We need the rear cover of a small stepper motor, 30,000 a year. It holds the rear bearing and lets the leads out. Measure rearward from the stator's rear face, on the axis, with x toward the leads.

The stator's bore is 35 mm; the rotor begins 1.85 mm inside it and has an air gap of only 0.08 mm. A 22 x 6 mm ball bearing lies from -1 to 5 mm and brings 300 N rearward and 87 N across. Behind it an M22 x 1 ring nut, 4.5 mm long, presses on its outer ring and is set from outside once the motor is closed.

Coils, board and leads fill the space from radius 18.9 mm to flats 25.4 mm from the axis, up to 8.1 mm. A 0.2 mm insulating film, glued to the cover's floor, keeps the soldered joints off the metal. Four 1.3 mm leads, 2.5 mm apart, leave at 7.45 mm in a rubber grommet that mustn't pull out. Four M3 screws arrive at (24.8, 15.6) mm, seen from the rear, and every quarter turn, and reach 4.9 mm. There is 17 mm of depth. The outside follows the stator's 56.4 mm square, but four 8.5 mm screw heads on a 47.14 mm square must pass.

Bearing and stator must be coaxial, and the bearing must be adjustable from behind. A380 is die-cast, and the rim, the 34.99 mm spigot and the 22.01 mm pocket are turned in one chucking, so they share an axis. The spigot is 1.3 mm long and stops 0.55 mm short of the rotor.

The pocket has no shoulder. Behind it comes a 22.4 mm groove, then the M22 x 1 thread from 6.2 mm to the rear face at 10 mm. The nut can thus press on the ring wherever the stack's length puts it.

The floor lies at 8.5 mm, just behind the leads, and is 1.5 mm thick. The M3 threads run right through; 4.9 mm of screw is 1.6 diameters. Corners cut back to 18.8 mm from the middle let the screw heads pass.

The leads' notch is 11 mm wide at the outside and widens inward by 25 degrees a side, so a pull wedges the grommet. It opens at the rim, and the grommet can be laid in with its leads already threaded.

The model, in build123d:

```python
"""Rear bell."""

import math
from build123d import *

SIDE = 56.4
EDGE_BREAK = 0.5
LOBE = 18.8  # the corner reliefs begin this far from the middle
LOBE_R = 2.5
RELIEF_R = 5
BELL_L = 10
TIE_AT = (24.8, -15.6)
TIE_D = 3
POLES = 8
POLE_STEP = 360 / POLES
BORE_D = 35
SHOE_BACK = 19.6  # from the axis to the flat backs of the stator's pole shoes
BEARING_D = 22
REAR_POCKET = 5
NUT_D = 22
STOCK = 0.4  # cast on the faces that are turned
OUTER_DRAFT = 1.2  # the sides lean for the die
INNER_DRAFT = 3
CAST_R = 0.8
CAVITY = 26  # from the axis to the flats of the room for the coil ends
CAVITY_CORNER_R = 2
REAR_FLOOR = 8.5
SPIGOT_D = BORE_D - 0.01  # centres the bell in the stator's bore
SPIGOT_H = 1.3  # two sheets and the lead-in
SPIGOT_RELIEF = 0.2
POCKET_D = BEARING_D + 0.01  # within H6
RUNOUT_D = NUT_D + 0.4  # groove behind the rear pocket, in which the nut's thread ends
RUNOUT_RAMP = 0.4
NUT_THREAD_FROM = REAR_POCKET + 1.2
LEAD_IN = 0.3
CORINGS = 6  # pockets that keep the boss's walls even
CORING_R = 14.2
CORING_W = 3.2
CORING_ARC = 36
CORING_FLOOR = 6.5
GATE_T = 1.5  # the disc across the opening through which the die fills
LINER_T = 1  # from the iron to the winding
COIL_IN = SHOE_BACK + LINER_T
NOTCH_W = 11  # at the outside; it widens inward, so that a pull wedges the grommet
NOTCH_FLARE = 25
ON_FLOOR = (Align.CENTER, Align.CENTER, Align.MIN)


def lean(height, draft):
    return height * math.tan(math.radians(draft))


def drafted(profile, root, tip, angle):
    """A profile extruded from z = root to z = tip, whose walls lean in by the angle on the way."""
    with BuildPart() as p:
        with BuildSketch(Plane.XY.offset(root)):
            add(profile)
        extrude(amount=tip - root, dir=(0, 0, 1))
        walls = [f for f in p.faces() if abs(f.normal_at().Z) < 0.5]
        draft(walls, Plane((0, 0, root), z_dir=(0, 0, tip - root)), angle)
    return p.part


def tie_places(hand=1):
    """The four tie screws, seen from the front (1) or from the rear (-1)."""
    x, y = TIE_AT
    return [(u, hand * v) for u, v in ((x, y), (-y, x), (-x, -y), (y, -x))]


def octagon(flats, corner_r=0):
    with BuildSketch() as s:
        RegularPolygon(flats, POLES, major_radius=False, rotation=POLE_STEP / 2)
        if corner_r:
            fillet(s.vertices(), corner_r)
    return s.sketch


def body_outline():
    """The square with its corners relieved for the mounting bolts."""
    with BuildSketch() as s:
        Rectangle(SIDE, 2 * LOBE)
        Rectangle(2 * LOBE, SIDE)
        fillet([v for v in s.vertices() if max(abs(v.X), abs(v.Y)) < LOBE + 1], RELIEF_R)
        fillet([v for v in s.vertices() if max(abs(v.X), abs(v.Y)) > SIDE / 2 - 1], LOBE_R)
    return s.sketch


def bell_hollow(floor, pocket):
    """What the die's core leaves free in a bell: the room round the boss, the corings and the bearing pocket."""
    top = -SPIGOT_H - STOCK
    mouth = octagon(CAVITY + lean(-top, INNER_DRAFT), CAVITY_CORNER_R)
    with BuildPart() as p:
        with BuildSketch(Plane.XY.offset(top)):
            add(mouth)
        extrude(amount=floor - top, taper=INNER_DRAFT)
        with Locations((0, 0, top)):
            Cone(SPIGOT_D / 2 + STOCK, SPIGOT_D / 2 + STOCK + lean(floor - top, INNER_DRAFT), floor - top, align=ON_FLOOR, mode=Mode.SUBTRACT)
        fillet(p.edges().group_by(Axis.Z)[-1], CAST_R)
        with BuildSketch(Plane.XY.offset(top)):
            with BuildLine(mode=Mode.PRIVATE):
                arc = CenterArc((0, 0), CORING_R, -CORING_ARC / 2, CORING_ARC)
            with PolarLocations(0, CORINGS):
                SlotArc(arc, CORING_W)
        extrude(amount=CORING_FLOOR - top, taper=INNER_DRAFT)
        fillet(p.edges().filter_by_position(Axis.Z, CORING_FLOOR - 0.01, CORING_FLOOR + 0.01), CAST_R)
        with BuildSketch(Plane.XZ) as section:
            r, deep = POCKET_D / 2 - STOCK, pocket - STOCK
            Polygon((0, top), (r, top), (r - lean(deep - top, INNER_DRAFT), deep), (0, deep), align=None)
            fillet(section.vertices().group_by(Axis.Y)[-1].sort_by(Axis.X)[-1], CAST_R)
        revolve()
    return p.part


def bell_boss():
    """The end of the boss, which stands out of the rim."""
    with BuildPart() as p:
        with Locations((0, 0, -SPIGOT_H - STOCK)):
            Cylinder(SHOE_BACK, SPIGOT_H + STOCK, align=ON_FLOOR)
    return p.part


def bell_turning(pocket, *opening):
    """What the lathe takes off a bell: rim, spigot and bearing pocket in one chucking, and the opening's profile behind the pocket."""
    spigot, seat, top = SPIGOT_D / 2, POCKET_D / 2, -SPIGOT_H
    with BuildPart() as p:
        with BuildSketch(Plane.XZ):
            Polygon((0, top - 1), (SIDE, top - 1), (SIDE, 0), (COIL_IN, 0), (COIL_IN, SPIGOT_RELIEF), (spigot, SPIGOT_RELIEF),
                    (spigot, top + LEAD_IN), (spigot - LEAD_IN, top), (seat + LEAD_IN, top), (seat, top + LEAD_IN), (seat, pocket),
                    *opening, (0, opening[-1][1]), align=None)
        revolve()
    return p.part


def notch_outline(inner, outer):
    """The wedge of the wire notch, between two distances from the axis."""
    half = [NOTCH_W / 2 + lean(SIDE / 2 - x, NOTCH_FLARE) for x in (inner, outer)]
    with BuildSketch() as s:
        Polygon((inner, -half[0]), (outer, -half[1]), (outer, half[1]), (inner, half[0]), align=None)
    return s.sketch


def rear_bell_casting():
    outline, boss, hollow = body_outline(), bell_boss(), bell_hollow(REAR_FLOOR, BELL_L - GATE_T + STOCK)
    notch = notch_outline(CAVITY - 2, SIDE / 2 + 1)
    with BuildPart() as p:
        add(drafted(outline, REAR_FLOOR, BELL_L, OUTER_DRAFT))
        chamfer(p.edges().group_by(Axis.Z)[-1], EDGE_BREAK)
        add(drafted(outline, REAR_FLOOR, -STOCK, OUTER_DRAFT))
        add(boss)
        add(hollow, mode=Mode.SUBTRACT)
        add(drafted(notch, -STOCK, REAR_FLOOR, INNER_DRAFT), mode=Mode.SUBTRACT)
    return p.part


runout, thread = RUNOUT_D / 2, NUT_D / 2
casting = rear_bell_casting()
turned = bell_turning(REAR_POCKET, (runout, REAR_POCKET + RUNOUT_RAMP), (runout, NUT_THREAD_FROM), (thread, NUT_THREAD_FROM), (thread, BELL_L + 1))
with BuildPart() as p:
    add(casting)
    add(turned, mode=Mode.SUBTRACT)
    with Locations(tie_places(-1)):
        Hole(TIE_D / 2)  # M3 through

result = p.part
```
